Each coil in a 400 V motor has two sides lying in slots, and each side needs insulation from the iron and from the neighbouring coil, which belongs to another phase. That is 24 pieces a motor, 288,000 a year.

Measure from the motor's axis along the tooth. The tooth's flank lies 3.3 from its centre line, the shoe at 25.7 and the yoke's flat at 39.5. The neighbour's half of the slot begins on the line 15° from the tooth's centre line. The stack is 56 long. At its ends the wire turns over an insulator 4 high that stands on the tooth.

The coil is wound with 0.99 mm enamelled wire before the yoke is fitted, so the insulation must be in place first and be closed afterwards. Every tenth of a millimetre costs copper. Winding class is 155 °C.

Thin film costs the least copper, so the liner is 0.2 mm PPSU, cut on a steel-rule die and creased hot to the slot's shape. It stands 0.05 off the tooth's flank and the yoke.

The film runs along the yoke side, down the tooth, over the shoe and up beside the next coil. A long flap then folds back over the finished winding and laps the first edge by about 5 mm. The coil can be wound into the open film, and once it is shut no wire faces iron. Between two coils lie two films, one from each.

The part on the tooth stands only 3 mm out of the stack, because the wire has to turn over the 4 mm insulator there. The stretch from the shoe round to the long flap stands out 8 mm, which lengthens the surface path to the iron round the coil's head. Creases have a 0.3 inside radius.

The part in FreeCAD (millimetres):

```python
"""Slot liner. About the stack's middle. Its long flap is folded over the finished coil and laps 5 mm, so that two films part the phases and no wire sees iron.
The part on the tooth is shorter, so that the wire can turn over the insulator."""

import math
import FreeCAD as App
import Part
from FreeCAD import Vector

SLOTS, SHEET, SHEETS = 12, 0.5, 112
STACK = SHEET * SHEETS
TOOTH_W = 6.6
SHOE_X = 25.7
YOKE_X = 39.5
LINER_T, LINER_R, LINER_PLAY, LINER_OVER = 0.2, 0.3, 0.05, (3, 8)  # it stands out of the stack by the first on the tooth, and by the second round the coil's head


def tan(degrees):
    return math.tan(math.radians(degrees))


def outline(corners):
    """The face inside the corners (x, y) or (x, y, radius)."""
    spots, bends = [Vector(c[0], c[1], 0) for c in corners], []
    for k, p in enumerate(spots):
        radius = corners[k][2] if len(corners[k]) > 2 else 0
        if not radius:
            bends.append((p,))
            continue
        a, b = (spots[k - 1] - p).normalize(), (spots[(k + 1) % len(spots)] - p).normalize()
        half = a.getAngle(b) / 2
        reach, inset = radius / math.tan(half), radius / math.sin(half) - radius
        bends.append((p + a * reach, p + (a + b).normalize() * inset, p + b * reach))
    edges = []
    for bend, following in zip(bends, bends[1:] + bends[:1]):
        if len(bend) == 3:
            edges.append(Part.Arc(*bend).toShape())
        edges.append(Part.LineSegment(bend[-1], following[0]).toShape())
    return Part.Face(Part.Wire(edges))


HALF_PITCH = 180 / SLOTS


def slot_edge(x, gap):
    """Half the width, at x along a tooth, that leaves this gap to the next tooth."""
    return x * tan(HALF_PITCH) - gap / 2 / math.cos(math.radians(HALF_PITCH))


FLANK, FLAP_X = TOOTH_W / 2 + LINER_PLAY, YOKE_X - LINER_PLAY
LAP_X = FLAP_X - LINER_T - LINER_PLAY
COIL_GAP = 2 * (LINER_PLAY + LINER_T)


def liner_line(inset):
    """Once round a coil's side, so far inside the film's outer face: along the yoke, the tooth, the shoe and the next phase, and over the yoke again."""
    radius, gap, lap, shoe, flap = LINER_R + LINER_T - inset, 2 * (LINER_PLAY + inset), LAP_X - inset, SHOE_X + inset, FLAP_X - inset
    return [(lap, slot_edge(LAP_X, COIL_GAP) - 0.6), (lap, FLANK + inset, radius), (shoe, FLANK + inset, radius), (shoe, FLANK + 1),
            (shoe, slot_edge(shoe, gap), radius), (flap, slot_edge(flap, gap), radius), (flap, FLANK + 1)]


stretches = []
for stretch, over in zip((slice(None, 4), slice(3, None)), LINER_OVER):
    face = outline(liner_line(0)[stretch] + liner_line(LINER_T)[stretch][::-1])
    height = STACK / 2 + over
    stretches.append(face.translated(Vector(0, 0, -height)).extrude(Vector(0, 0, 2 * height)))
liner = stretches[0].fuse(stretches[1]).removeSplitter()

result = liner
Part.show(result)
```
